This side plate joins a toy hand's sloping rear deck to its palm plate.

Datum: z forward from the wrist, y toward the palm side. The deck is 3 mm thick. Its upper face starts at z 0, y 52 and rises 18° toward y 0 as it runs forward. Measure s along that face and n down through the deck, toward the palm side.

- Deck tabs: 11 mm wide at s 88 and 118; a plain one, 3 mm long, from s 63 to 69.
- Foam ear: 8 x 4 mm at s 76, n 5.
- Two 3 mm cross ribs at s 52.5 and 61.5 bear on this part at n 10, with 50 N together.
- The thumb's paddle lands at s 90, n 13, with 32 N.
- The palm plate fills y -1 to 2 and is notched for this part from z 187.5 to 204. A 6 x 3 mm key at z 196, y -2.7 lies behind it.

Indoor use. 20,000 a year.

One flat plate can meet all these neighbours, so I laser-cut it from 3 mm plywood.

The rear end is a fork round the deck's plain tab, with 0.3 mm of play. The lower prong runs on as a shelf under both ribs. Its seats are at n 10, and 8 mm of wood is left below them. If the rear rib takes all 50 N, the section at the front seat sees 50 × 10.6 / 32 = 17 MPa.

The two 11 mm tabs get slots 0.1 to 0.2 mm tight, and the foam ear gets a slot of its own size. The lower edge is flat at n 13 round s 90, where the paddle lands.

At the front, the rail passes through the palm plate's notch. A nose runs 7.5 mm on under the plate's palm face, and the key's slot is behind the plate, so the plate is held both ways with 0.2 mm to spare. Between deck and palm the rail stays about 12 mm deep.

CAD program (build123d, mm):

```python
"""Thumb rail. Its forked rear end carries the deck and the two cross ribs, and its lower edge stops the thumb's paddle. The palm plate lies between its nose and the key.

It is drawn flat: X is the brief's z, Y is its y, and the thickness lies evenly about Z 0.
"""

from math import cos, radians, sin, tan
from build123d import *

THICK = 3
FOAM = 4
NIP = 0.1  # a fixed slot is this much under its tab
PLAY = 0.3  # in a slot that only locates
THROAT, LEAD_IN = 0.2, 0.5  # the throat takes a sheet that is so much too thick, and the mouths of the ribs' slots are rounded to this radius
DECK_Y = 52
DECK_TILT = 18
RAIL_TOP, RAIL_FOOT = -3, 10
SPLIT_W = 11
THUMB_TABS = (88, 118)
EAR_W = 8
THUMB_EAR = 76
PALM_FACE = 2
PALM_BACK = PALM_FACE - THICK
THUMB_RAIL_REAR = 67
THUMB_RAIL_END = 204
RAIL_NOSE = 7.5
RAIL_KEY = (196, PALM_BACK - THROAT - THICK / 2)
RAIL_KEY_W = 6
ROCKER_STOP = (90, 13)
LEDGE_W = 6  # the deck's plain tab, just ahead of the cross ribs
SHELF, SHELF_JAW = (10, 18), (THICK + NIP) / 2  # the cross ribs are halved over the rail's end, which takes their load
BRACKET_RIBS = (52.5, 61.5)
LEDGE = (BRACKET_RIBS[1] + THICK / 2, BRACKET_RIBS[1] + THICK / 2 + LEDGE_W)


def turned(point, angle, origin=(0, 0)):
    """A corner turned by angle and moved to origin; its radius, if it has one, is kept."""
    c, s = cos(radians(angle)), sin(radians(angle))
    return (origin[0] + point[0] * c - point[1] * s, origin[1] + point[0] * s + point[1] * c, *point[2:])


def on_deck(*point):
    """(s, n) on the deck as (z, y)."""
    return turned(point, -DECK_TILT, (0, DECK_Y))


def outline(corners, mode=Mode.ADD):
    """Adds the face within corners to the sketch; a corner (x, y, r) is rounded."""
    points = [Vector(c[0], c[1]) for c in corners]
    rounds = []
    for i, (corner, here) in enumerate(zip(corners, points)):
        if len(corner) == 2:
            rounds.append([here])
            continue
        back, ahead = (points[i - 1] - here).normalized(), (points[(i + 1) % len(points)] - here).normalized()
        half = radians(back.get_angle(ahead)) / 2
        leg, rise = corner[2] / tan(half), corner[2] / sin(half) - corner[2]
        rounds.append([here + back * leg, here + (back + ahead).normalized() * rise, here + ahead * leg])
    edges = []
    for this, following in zip(rounds, rounds[1:] + rounds[:1]):
        if len(this) == 3:
            edges.append(Edge.make_three_point_arc(*this))
        if (following[0] - this[-1]).length > 1e-6:
            edges.append(Edge.make_line(this[-1], following[0]))
    face = Face(Wire(edges))
    add(face if face.normal_at().Z > 0 else -face, mode=mode)


def slot(at, length, width, angle=0, fit=-NIP):
    """Cuts the slot for a tab."""
    with Locations(at[:2]):
        Rectangle(length + fit, width + fit, rotation=angle, mode=Mode.SUBTRACT)


def rail_slots(tabs, ears):
    for s in tabs:
        slot(on_deck(s, THICK / 2), SPLIT_W - NIP, THICK, -DECK_TILT)
    for s in ears:
        slot(on_deck(s, THICK + FOAM / 2), EAR_W, FOAM, -DECK_TILT, fit=0)


RAIL_KINK = [on_deck(174, RAIL_TOP, 10), (179, -4.5), (183, -7.5, 3)]

(s, n), (rear, front), (seat, foot) = ROCKER_STOP, BRACKET_RIBS, SHELF
root, under = LEDGE[1] + PLAY, THICK + PLAY
shelf = [(s - 10, n, 10), (front + 4.5, foot, 10), (rear - SHELF_JAW, foot, 3), (rear - SHELF_JAW, seat), (rear + SHELF_JAW, seat), (rear + SHELF_JAW, under, LEAD_IN),
         (front - SHELF_JAW, under, LEAD_IN), (front - SHELF_JAW, seat), (front + SHELF_JAW, seat), (front + SHELF_JAW, under, LEAD_IN)]
fork = [*shelf, (root, under), (root, 0), (THUMB_RAIL_REAR, 0), (THUMB_RAIL_REAR, RAIL_TOP, 1)]
with BuildPart() as part:
    with BuildSketch():
        outline([*(on_deck(*p) for p in fork), *RAIL_KINK, (THUMB_RAIL_END - PLAY, -7.5, 2), (THUMB_RAIL_END - PLAY, PALM_FACE), (THUMB_RAIL_END + RAIL_NOSE, PALM_FACE),
                 (THUMB_RAIL_END + RAIL_NOSE, 8, 2), (165, 8, 30), on_deck(s + 12, RAIL_FOOT), on_deck(s + 7, n, 2)])
        rail_slots(THUMB_TABS, [THUMB_EAR])
        slot(RAIL_KEY, RAIL_KEY_W, THICK)
    extrude(amount=THICK / 2, both=True)

result = part.part
```
